This body carries a servo motor's stator and front bearing and bolts to the machine, sealed to IP65 at up to 112 °C; it takes 7.16 N m, and 342 N across and 208 N along the bearing, and 100,000 are needed a year. Measured from the mounting face: 80 mm square flange with four M6 screws (10 mm heads behind) on a 90 mm circle; pilot 70 h7, 3 mm forward; 63.74 mm seal holder, back at 6.35 mm, with three M3 on a 57.5 mm circle and a 47 x 1.5 mm O-ring; 47 x 12 mm bearing from 7 mm; 74.09 mm steel stator from 29 to 82 mm; 74.56 x 4.5 mm shield spigot entering at 100.3 mm, with eight M3 at (±21, ±36) and (±36, ±21). The 41 mm rotor enters from the front, and an 11.9 x 5.1 mm cable bush crosses one flat at 91.5 mm, under a block with two M2.5 at 85 mm, 7.4 mm either side of the middle.

Flange, bearing seat and stator seat must run true to each other, so they belong in one piece: a pressure die casting in A380, then turned and drilled.

The section is a cross with eight lobes, one over each of the rear M3 threads. Between them the corners fall back to a 79 mm circle, which clears the 10 mm screw heads by 0.5 mm. Four slides form this outside, and the lobes' flanks lean 1.5 degrees for them.

The stator seat is turned to 74 mm, so the stator is held by 0.09 mm of shrink; the wall round it is 2.5 mm at its thinnest. The bearing stops on a shoulder with a 42.4 mm bore: the rotor passes through, and 2.3 mm of land is left for the outer ring. A step 1.05 mm deep takes the holder's O-ring.

Four ribs brace the bearing's boss. Pockets from inside core out the flange under each lobe, where metal would otherwise gather. The bolt holes have cored leads for the drill.

The part in build123d (millimetres):

```python
"""Housing."""

import math
from functools import cache
from build123d import *

FRAME, LENGTH = 80, 138.3
FLANGE_T, FLANGE_R = 8, 6
BOLT_PCD, BOLT_HOLE, BOLT_CHAMFER = 90, 6.6, 0.3
PILOT_D, PILOT_H, PILOT_PLAY = 70, 3, 0.015
FLAT_W, LOBE_R, ROOT_R = 50, 3, 1
RELIEF_D = 79  # clears the 10 mm heads of M6 mounting bolts
TIE_X, TIE_Y = 21, 36
SHIELD_T, COVER_L = 7, 31
HOUSING_L = LENGTH - COVER_L - SHIELD_T
STOCK = 0.5
EDGE = 0.5  # lead-in chamfers
PITCH = {2: 0.4, 2.5: 0.45, 3: 0.5, 4: 0.7, 6: 1}
DRILL_POINT = 140
FRONT_BEARING = (25, 47, 12, 32)  # 6005
FRONT_BEARING_Z = 7
RECESS_D, RECESS_DRAFT = 65, 2  # its wall stays as cast, and painted
RECESS_Z, HOLDER_SEAT_D = 6.5, 63.8  # the seal holder's turned seat: depth and diameter
FRONT_WALL_Z, BOSS_D, BOSS_Z, SHOULDER_D = 9.5, 53, 20.5, 42.4  # the rotor passes through the bearing's shoulder
RIB_T = 2.5
RIB_Z = 15.5
FRONT_RIBS = 4
SCREW_BOSS_D = 7
SCREW_BOSS_Z = 17.5
REGISTER_D, REGISTER_Z, CORE_DRAFT, SKIN_STOCK = 74.6, 84, 0.5, 0.3  # face and bore are cut within the dense skin
SLIDE_DRAFT = 1.5  # on the lobes' flanks and the flange's back
SAVER_W, SAVER_Z, SAVER_SPAN = 2.6, 2, 19  # pockets from inside core out the flange under each lobe: width, floor, degrees
BOLT_CORE_D, BOLT_CORE_Z = 5.6, 6  # cored leads for the bolt holes' drill
CAST_R = 0.8
FRONT_GLAND_D, FRONT_GLAND_DEEP = 51.2, 1.05
TIE_THREAD, HOLDER_THREAD = (3, 9.5, 11.5), (3, 7.5, 9)
WIRE_SLOT_L, WIRE_SLOT_W, WIRE_SLOT_Z = 12, 5.2, 91.5
HOLDER_PCD = 57.5
HOLDER_FACE_Z = 3.5  # the front of the seal holder's flange, under its three screw heads; the recess's as-cast wall ends here
SHELL_DRAFT = 1
STATOR_D = 74
STACK_Z = 29
POWER_BLOCK_AT = 82.5
POWER_SCREWS = [(-7.4, 2.5), (7.4, 2.5)]
UP = (Align.CENTER, Align.CENTER, Align.MIN)


def slope(degrees):
    return math.tan(math.radians(degrees))


def polar(radius, degrees):
    return radius * math.cos(math.radians(degrees)), radius * math.sin(math.radians(degrees))


def turned_by(point, degrees):
    return tuple(Vector(*point).rotate(Axis.Z, degrees))[:2]


SHIELD_TIES = [turned_by((TIE_X, TIE_Y), 90 * k) for k in range(4)]
COVER_TIES = [turned_by((-TIE_X, TIE_Y), 90 * k) for k in range(4)]
HOLDER_SCREWS = [polar(HOLDER_PCD / 2, 90 + 120 * k) for k in range(3)]


def outline(*corners, plane=Plane.XY):
    """A closed outline through corners (u, v), or (u, v, radius) where it is rounded."""
    with BuildSketch(plane) as sketch:
        with BuildLine():
            Polyline(*[c[:2] for c in corners], close=True)
        make_face()
        for u, v, radius in (c for c in corners if len(c) == 3):
            fillet(sketch.vertices().sort_by_distance((u, v, 0))[0], radius)
    return sketch.sketch


def section(*corners):
    """Half a section through the axis, as (radius, z)."""
    return outline(*corners, plane=Plane.XZ)


def tapped(size, deep, drilled):
    """A blind tapped hole, from z = 0 down."""
    core = (size - PITCH[size]) / 2
    point = core / slope(DRILL_POINT / 2)
    with BuildPart() as hole:
        revolve(section((0, 0), (size / 2, 0), (size / 2, -deep), (core, -deep), (core, -drilled), (0, -drilled - point)))
    return hole.part


def body_outline(z, inset=0.0):
    """The body's section: four flats, and corners relieved for the mounting bolts. The lobes' flanks lean in from their roots."""
    with BuildSketch(Plane.XY.offset(z)) as sketch:
        half, flat, relief = FRAME / 2 - inset, FLAT_W / 2 - inset, RELIEF_D / 2 - inset
        root = math.sqrt(relief**2 - flat**2)
        crest = flat - (half - root) * slope(SLIDE_DRAFT)
        with BuildLine():
            for k in range(4):
                at = lambda x, y: turned_by((x, y), 90 * k)
                Polyline(at(root, -flat), at(half, -crest), at(half, crest), at(root, flat))
                ThreePointArc(at(root, flat), polar(relief, 45 + 90 * k), at(flat, root))
        make_face()
        fillet([v for v in sketch.vertices() if Vector(v).length > half + 1], LOBE_R - inset)
        fillet([v for v in sketch.vertices() if Vector(v).length < relief + 0.01], ROOT_R + inset)
    return sketch.sketch


def cast_bore(z):
    """The radius that the housing's core leaves."""
    return STATOR_D / 2 - SKIN_STOCK + (z - REGISTER_Z + 1) * slope(CORE_DRAFT)


def housing_core():
    """The room inside the casting: round the bearing's boss, between its ribs and screw bosses, and on into the flange under each lobe."""
    end, foot, root = HOUSING_L + STOCK, cast_bore(FRONT_WALL_Z), FRONT_WALL_Z + 2 * CAST_R
    with BuildPart() as saver:
        with BuildSketch(Plane.XY.offset(root)):
            SlotArc(CenterArc((0, 0), foot - SAVER_W / 2, -SAVER_SPAN / 2, SAVER_SPAN), SAVER_W)
        extrude(amount=SAVER_Z - root, taper=SHELL_DRAFT)
        fillet(saver.faces().sort_by(Axis.Z)[0].edges(), CAST_R)
    # half the section of a rib or boss that stands on the front wall, with its draft and its root's radius
    standing = lambda half, top: [(half + 1.5, FRONT_WALL_Z - 1), (half + 1.5, FRONT_WALL_Z), (half + (top - FRONT_WALL_Z) * slope(3), FRONT_WALL_Z, CAST_R), (half, top)]
    rib = outline(*standing(RIB_T / 2, RIB_Z), *[(-c[0], *c[1:]) for c in standing(RIB_T / 2, RIB_Z)[::-1]], plane=Plane.XZ)
    screw_boss = revolve(section((0, FRONT_WALL_Z - 1), *standing(SCREW_BOSS_D / 2, SCREW_BOSS_Z), (0, SCREW_BOSS_Z)))
    with BuildPart() as core:
        revolve(section((0, BOSS_Z), (BOSS_D / 2, BOSS_Z, 1), (BOSS_D / 2 + 0.6, FRONT_WALL_Z, 1.5), (foot, FRONT_WALL_Z, 1), (cast_bore(end), end), (0, end)))
        for k in range(FRONT_RIBS):
            extrude(Rot(0, 0, 360 / FRONT_RIBS * k) * rib, amount=FRAME / 2, mode=Mode.SUBTRACT)
        with Locations(*HOLDER_SCREWS):
            add(screw_boss, mode=Mode.SUBTRACT)
        with Locations(*[Rot(0, 0, math.degrees(math.atan2(y, x))) for x, y in SHIELD_TIES + COVER_TIES]):
            add(saver.part)
    return core.part


@cache
def housing_casting():
    """A pressure die casting. Four slides form the outside, so the body stays square."""
    front, pilot, recess, ledge = -PILOT_H - STOCK, PILOT_D / 2 + STOCK, RECESS_D / 2, HOLDER_SEAT_D / 2 - STOCK
    back = lambda x: FLANGE_T - (x - polar(BOLT_PCD / 2, 45)[0]) * slope(SLIDE_DRAFT)
    seat, floor, shoulder = FRONT_BEARING[1] / 2 - STOCK, RECESS_Z - STOCK, FRONT_BEARING_Z + FRONT_BEARING[2] - STOCK
    lead = revolve(section((0, -SKIN_STOCK), (BOLT_CORE_D / 2 + 0.2, -SKIN_STOCK), (BOLT_CORE_D / 2 - 0.2, BOLT_CORE_Z, CAST_R), (0, BOLT_CORE_Z)))
    core = housing_core()
    with BuildPart() as casting:
        with BuildSketch(Plane.XY.offset(-SKIN_STOCK)):
            RectangleRounded(FRAME, FRAME, FLANGE_R)
        extrude(amount=back(0) + SKIN_STOCK)
        for k in range(4):
            extrude(Rot(0, 0, 90 * k) * section((0, back(0)), (FRAME, back(FRAME)), (FRAME, back(0))), amount=FRAME, both=True, mode=Mode.SUBTRACT)
        extrude(body_outline(0), amount=HOUSING_L + STOCK, dir=(0, 0, 1))
        revolve(section((0, front), (pilot - 0.15, front), (pilot, -SKIN_STOCK, CAST_R), (pilot + 1, -SKIN_STOCK), (pilot + 1, 0), (0, 0)))
        with PolarLocations(BOLT_PCD / 2, 4, 45):
            add(lead, mode=Mode.SUBTRACT)
        revolve(section(
            (0, front), (recess, front), (recess - (HOLDER_FACE_Z - front) * slope(RECESS_DRAFT), HOLDER_FACE_Z), (ledge + 0.1, HOLDER_FACE_Z), (ledge, floor, CAST_R), (seat + 0.1, floor),
            (seat - 0.5, shoulder, CAST_R), (SHOULDER_D / 2 - STOCK, shoulder), (SHOULDER_D / 2 - STOCK - 0.2, BOSS_Z), (0, BOSS_Z)), mode=Mode.SUBTRACT)
        add(core, mode=Mode.SUBTRACT)
    return casting.part


pilot, ledge, seat = (PILOT_D - PILOT_PLAY) / 2, HOLDER_SEAT_D / 2, FRONT_BEARING[1] / 2
floor, shoulder, gland = RECESS_Z, FRONT_BEARING_Z + FRONT_BEARING[2], RECESS_Z + FRONT_GLAND_DEEP
bore, register = STATOR_D / 2, REGISTER_D / 2
with BuildPart() as housing:
    add(housing_casting())
    # face, pilot, the seal holder's seat, O-ring step and bearing seat
    revolve(section(
        (0, -FRAME), (FRAME, -FRAME), (FRAME, 0), (pilot, 0), (pilot, EDGE - PILOT_H), (pilot - EDGE, -PILOT_H), (ledge, -PILOT_H),
        (ledge, floor), (FRONT_GLAND_D / 2, floor), (FRONT_GLAND_D / 2, gland), (seat + 0.3, gland), (seat, gland + 0.3),
        (seat, shoulder), (SHOULDER_D / 2, shoulder), (SHOULDER_D / 2, BOSS_Z + 1), (0, BOSS_Z + 1)), mode=Mode.SUBTRACT)
    # the stator's seat, the shield's register and the rear face
    revolve(section(
        (0, STACK_Z), (bore, STACK_Z), (bore, REGISTER_Z - 1), (register, REGISTER_Z), (register, HOUSING_L - 1), (register + 0.4, HOUSING_L),
        (FRAME, HOUSING_L), (FRAME, LENGTH), (0, LENGTH)), mode=Mode.SUBTRACT)
    with PolarLocations(BOLT_PCD / 2, 4, 45):
        Cylinder(BOLT_HOLE / 2, FLANGE_T + 1, align=UP, mode=Mode.SUBTRACT)
        Cone(BOLT_HOLE / 2 + BOLT_CHAMFER, BOLT_CHAMFER, BOLT_HOLE / 2, align=UP, mode=Mode.SUBTRACT)
    with Locations(*[Location((x, y, floor), (180, 0, 0)) for x, y in HOLDER_SCREWS]):
        add(tapped(*HOLDER_THREAD), mode=Mode.SUBTRACT)
    with Locations(*[(x, y, HOUSING_L) for x, y in SHIELD_TIES + COVER_TIES]):
        add(tapped(*TIE_THREAD), mode=Mode.SUBTRACT)
    # the way for the power cores, and two M2.5 for their block
    with BuildSketch(Plane.XZ.offset(-FRAME / 2)):
        with Locations((0, WIRE_SLOT_Z)):
            SlotOverall(WIRE_SLOT_L, WIRE_SLOT_W)
        with Locations(*[(x, POWER_BLOCK_AT + y) for x, y in POWER_SCREWS]):
            Circle(2.5 / 2)
    extrude(amount=FRAME / 8, mode=Mode.SUBTRACT)

result = housing.part
```
